Four wires leave a robot's wrist joint through a hole in the middle of its output. They must be gripped there, so that the joint's turning twists them along the tube behind and does not drag them through the hole.

- Hole: 5.5 mm across, straight for far more than 5 mm behind the face.
- Wire bundle: 3.6 mm across, with plugs already on its ends.
- Screw heads stand round the hole from a radius of 7.3 mm.
- Free room in front of the face: 5 mm.
- Motion: 175° of twist each way.
- It is pushed in by hand and can be pulled out for repair.
- A trace of grease is possible; 0 to 45 °C.
- 9,000 a year.

The plugs are already on the wires, so nothing closed can be threaded over them. The grommet has a 0.5 mm slit and is clipped round the bundle. It is moulded in NBR, which stands grease.

The hole does the gripping. The shank is 6 mm across for a 5.5 mm hole: its rim measures 18.85 − 0.5 = 18.35 mm and must fit into 17.3 mm. The slit shuts, and the rim is shortened by about 6%. The wires fill the 3.6 mm passage, so the wall round them, (6 − 3.6) / 2 = 1.2 mm thick, must fit into (5.5 − 3.6) / 2 = 0.95 mm: it is squeezed onto them by about 21%. The rubber that this displaces moves into the gaps between the wires and toward the passage's wider end.

The shank goes 3 mm deep. A head 11 mm across and 1.5 mm thick stops it at the face, clear of the screw heads, and gives fingers an edge to pull. On the tube's side the passage widens to 4.6 mm, so that the twisting wires do not bend over a sharp edge.

CAD program (FreeCAD, mm):

```python
"""Small wire grommet."""

import math
import FreeCAD as App
import Part
from FreeCAD import Vector

TUBE = 8
TUBE_BORE = 5.5
GRIP = 3.6
BUSH_HEAD = 1.5
BUSH_SHANK = 3
BUSH_TIGHT = 0.25
BUSH_SLIT = 0.5


def chamfered(points):
    """An outline whose corners (r, z, c) are broken by c."""
    out = []
    for k, (r, z, *c) in enumerate(points):
        if not c:
            out.append((r, z))
            continue
        for r1, z1, *_ in (points[k - 1], points[(k + 1) % len(points)]):
            step = c[0] / math.hypot(r1 - r, z1 - z)
            out.append((r + (r1 - r) * step, z + (z1 - z) * step))
    return out


def half_section(points):
    """The sketch of a round piece from its (r, z) corners."""
    outline = [Vector(r, 0, z) for r, z in chamfered(points)]
    return Part.Face(Part.makePolygon(outline + outline[:1]))


r, bore = TUBE_BORE / 2 + BUSH_TIGHT, GRIP / 2
part = half_section([(bore + 0.5, -BUSH_SHANK), (r, -BUSH_SHANK, 0.3), (r, 0), (TUBE / 2 + 1.5, 0), (TUBE / 2 + 1.4, BUSH_HEAD), (bore, BUSH_HEAD, 0.4),
                     (bore, -BUSH_HEAD)]).revolve(Vector(0, 0, 0), Vector(0, 0, 1), 360)
slit = Part.makeBox(TUBE, BUSH_SLIT, BUSH_SHANK + BUSH_HEAD, Vector(-TUBE, -BUSH_SLIT / 2, -BUSH_SHANK))

result = part.cut(slit).removeSplitter()
Part.show(result)
```
